- Keeps a flat wall away from one propeller of a 136 g quadcopter that drifts into it at 1 m/s.
- Datum: rotor axis at the level of the guard's seat; x points outward along the arm, z up.
- Body seats at z 0: two holes, 2.2 mm wide and 3.5 deep, at (5.4, ±8.2); a 1.05 mm screw hole, 5 deep, at (11.5, 0). It takes a 1.4 x 6 mm thread-forming screw, whose head is 2.7 mm wide and 1.15 high.
- Blades sweep a radius of 67.5 mm. Their undersides are at z 11.7 near radius 14 and z 16.3 at the tip.
- The wall may come from any direction within 45° of x. Peak force is 15 N if the guard gives 9 mm.
- Nothing may reach more than 94 mm from the axis along the craft's sides, which lie at 45° to x.
- Needed: 1,200,000 a year. Must survive repeated knocks at 0 to 40 °C.

Walls come only from the outer quarter, so an arc does the work of a ring at much less mass. The rim has a radius of 68 mm about a point 11 mm outboard of the rotor and spans 52° to each side. At the worst heading, 45° off the arm, its outside is still 9.2 mm beyond the blade circle.

I choose polypropylene because the guard has to bend and come back, not stay rigid. It must be an impact copolymer, as the homopolymer turns brittle near 0 °C. The rim is an oval, 3.7 mm high and 2.1 mm wide at its middle. Its tips hook inward so that they don't catch on curtains or fingers.

Three spokes start low at the seat and rise late, which keeps them about 4.5 mm under the blade tips. They meet the rim at 0 and ±38°. Two 2 mm pegs take the sideways force and stop the guard turning, so one screw only has to hold it down. Its head sits in a 1.2 mm recess over a 1.6 mm floor. Rim and spokes are oval in section, so the mould can part along their middle.

The model, in build123d:

```python
"""Guard."""

import math
from bisect import bisect
from build123d import *

DRAFT = 1
CLEAR_D = 1.6
WELL_D = 3
PEG_AT = (5.4, 8.2)
PEG_D = 2
PEG_L = 3
GUARD_SCREW_R = 11.5  # the screw's distance from the rotor axis
GUARD_EYE_D, GUARD_EYE_H, GUARD_LUG_H, GUARD_PLATE = 4.8, 2.8, 3.3, (4, 2)
RIM_CENTRE, RIM_R, RIM_SPAN, RIM_H, SPOKE_ANGLE = 11, 68, 52, 14.6, 38
GUARD_RISE = [(0, 1.4), (14, 1.4), (28, 2), (42, 4.5), (55, 8.9), (66, 14.1), (RIM_R, RIM_H)]  # spokes' middle line over the distance from the rim's centre
UP = (Align.CENTER, Align.CENTER, Align.MIN)


def lean(height, degrees=DRAFT):
    return abs(height) * math.tan(math.radians(degrees))


def stud(d, start, end, spots=((0, 0),), draft=DRAFT, mode=Mode.ADD):
    """Round bosses or holes from one height to another, d across at the end and wider by their draft at the start."""
    ends = sorted([(start, d / 2 + lean(end - start, draft)), (end, d / 2)])
    with Locations(*[(x, y, ends[0][0]) for x, y in spots]):
        if draft:
            Cone(ends[0][1], ends[1][1], abs(end - start), align=UP, mode=mode)
        else:
            Cylinder(d / 2, abs(end - start), align=UP, mode=mode)


def between(table, x):
    """The value at x of a table of (x, value) rows."""
    k = min(max(bisect([row[0] for row in table], x), 1), len(table) - 1)
    (x0, y0), (x1, y1) = table[k - 1], table[k]
    return y0 + (y1 - y0) * (x - x0) / (x1 - x0)


def even(rows, count):
    """Rows at even steps, on curves that pass through the given ones and never overshoot them."""
    steps = [math.hypot(b[0] - a[0], max(abs(v - u) for u, v in zip(a[1:], b[1:]))) for a, b in zip(rows, rows[1:])]
    rates = [[(v - u) / h for u, v in zip(a, b)] for a, b, h in zip(rows, rows[1:], steps)]
    slopes = [rates[0], *([2 * p * q / (p + q) if p * q > 0 else 0 for p, q in zip(a, b)] for a, b in zip(rates, rates[1:])), rates[-1]]
    out = []
    for i in range(count):
        s, k = i * sum(steps) / (count - 1), 0
        while k < len(steps) - 1 and s > steps[k]:
            s, k = s - steps[k], k + 1
        t, h = s / steps[k], steps[k]
        out.append([(1 + 2 * t) * (1 - t) ** 2 * a + t * (1 - t) ** 2 * h * p + t * t * (3 - 2 * t) * b + t * t * (t - 1) * h * q
                    for a, b, p, q in zip(rows[k], rows[k + 1], slopes[k], slopes[k + 1])])
    return out


def oval(centre, heading, width, height):
    """An upright oval section across a level heading."""
    return Wire(Edge.make_ellipse(height / 2, width / 2, Plane(centre, x_dir=(0, 0, 1), z_dir=heading)))


def spoke(root, angle):
    centre = Vector(RIM_CENTRE, 0)
    tip = centre + Vector(RIM_R, 0).rotate(Axis.Z, angle)
    sections, rise = [], even(GUARD_RISE, 40)
    for k in range(11):
        p = Vector(root) + (tip - Vector(root)) * (k / 10)
        sections.append(oval((p.X, p.Y, between(rise, (p - centre).length)), tip - Vector(root), 2.5 - 0.1 * k, 3.2 + 0.9 * math.sin(k * math.pi / 7) * (k < 7) - 0.09 * k - 0.5 * (k == 0)))
    return Solid.make_loft(sections)


pegs = [(PEG_AT[0], v) for v in (PEG_AT[1], -PEG_AT[1])]
eye = [(GUARD_SCREW_R, 0)]
with BuildPart() as base:
    with BuildSketch(Plane.XY.offset(0.4)):
        SlotArc(Edge.make_three_point_arc(pegs[0], (GUARD_SCREW_R + 0.1, 0), pegs[1]), GUARD_PLATE[0])
    extrude(amount=GUARD_PLATE[1])
    fillet(base.edges().group_by(Axis.Z)[-1], 0.4)
    stud(GUARD_EYE_D, 0, GUARD_EYE_H, eye, draft=2)
    fillet(base.edges().sort_by(Axis.Z)[-1], 0.3)
    stud(GUARD_EYE_D - 0.4, 0, GUARD_LUG_H, pegs, draft=2)
    fillet(base.edges().group_by(Axis.Z)[-1], 0.7)
with BuildPart() as guard:
    sections = []
    for k in range(-6, 7):
        out = Vector(1, 0).rotate(Axis.Z, RIM_SPAN * k / 6)
        sections.append(Face(oval(Vector(RIM_CENTRE, 0, RIM_H) + out * RIM_R, (-out.Y, out.X, 0), 2.1 - 0.011 * k * k, 3.7 - 0.04 * k * k)))
    loft(sections)
    for side, end in ((-1, sections[0]), (1, sections[-1])):  # hooked tips
        pivot = Vector(RIM_CENTRE, 0) + Vector(RIM_R - 1.9, 0).rotate(Axis.Z, side * RIM_SPAN)
        revolve(end, Axis(pivot, (0, 0, side)), 130)
    add([spoke(pegs[0], SPOKE_ANGLE), spoke(pegs[1], -SPOKE_ANGLE), spoke((GUARD_SCREW_R + 1.7, 0), 0)])
    add(base.part)
    stud(PEG_D, 0, -PEG_L, pegs, draft=0)
    stud(WELL_D, GUARD_EYE_H, GUARD_EYE_H - 1.2, eye, mode=Mode.SUBTRACT)
    stud(CLEAR_D, 0, GUARD_EYE_H, eye, draft=0, mode=Mode.SUBTRACT)

result = guard.part
```
